An M4 bolt passes crosswise through a thin square aluminium tube, the arm of a drone, and would crush it when tightened. Fill the tube at the bolt.

Inside, the tube is 18.0 mm square with 1 mm corner radii. Put x along the tube and z along the bolt, with the origin where they cross. At one of the two bolts the tube ends 12 mm away. Three motor wires, 2.4 mm thick and stacked 2.6 mm apart in z, run past at y = +7.15 in some arms and y = −7.15 in others. They are already in the tube when your piece slides in from its end.

The bolt must hold at least 350 N, so that the joint stays shut at full rotor thrust. The drone works in full sun. We need 160 a year.

This is a small block in compression with an awkward shape and a modest number a year, so I print it in ASA, which stands sunlight. It is 17.7 mm square, 0.15 mm clear of the tube on each side; adhesive fills that gap and holds the block in place.

Each flank has an open groove, 3.4 mm deep and 10 mm high. The block can therefore slide along wires that are already there, and with two grooves it fits both hands of arm, whichever way round it goes in. Between them stands a web 10.9 mm wide and 18 mm long. Less the 4.5 mm bolt hole it has 180 mm², so 350 N gives about 2 MPa. ASA creeps under a bolt, faster in the heat, and the bolt then loses force. So tighten it to about 1000 N at first (0.8 N m beyond the drag of its lock nut), which gives 5.6 MPa, and tighten it again after the first hot days. At 9 mm either side of the bolt, the block stays inside the tube's end.

CAD program (CadQuery, mm):

```python
"""Front root plug."""

import cadquery as cq

TUBE = 20
FRONT_WALL = 1  # the shorter front arms are thinner, so that all four ring at 22 Hz or less, a quarter under the rotors' 30 Hz in hover
CLEAR_M4 = 4.5
PLUG_PLAY = 0.3
PLUG_R = 1.5
ROOT_PLUG = 18
FRONT_PLUG = TUBE - 2 * FRONT_WALL - PLUG_PLAY
WIRE_WAY, WIRE_WAY_H = 3.4, 10
size = FRONT_PLUG

wire_ways = (
    cq.Workplane("XY")
    .pushPoints([(0, size / 2), (0, -size / 2)])
    .box(ROOT_PLUG, 2 * WIRE_WAY, WIRE_WAY_H)
    .edges("|X")
    .fillet(1)
)

plug = (
    cq.Workplane("XY")
    .box(ROOT_PLUG, size, size)
    .edges("|X")
    .fillet(PLUG_R)
    .cut(wire_ways)
    .faces(">Z")
    .workplane(origin=(0, 0, 0))
    .hole(CLEAR_M4)
)

result = plug
```
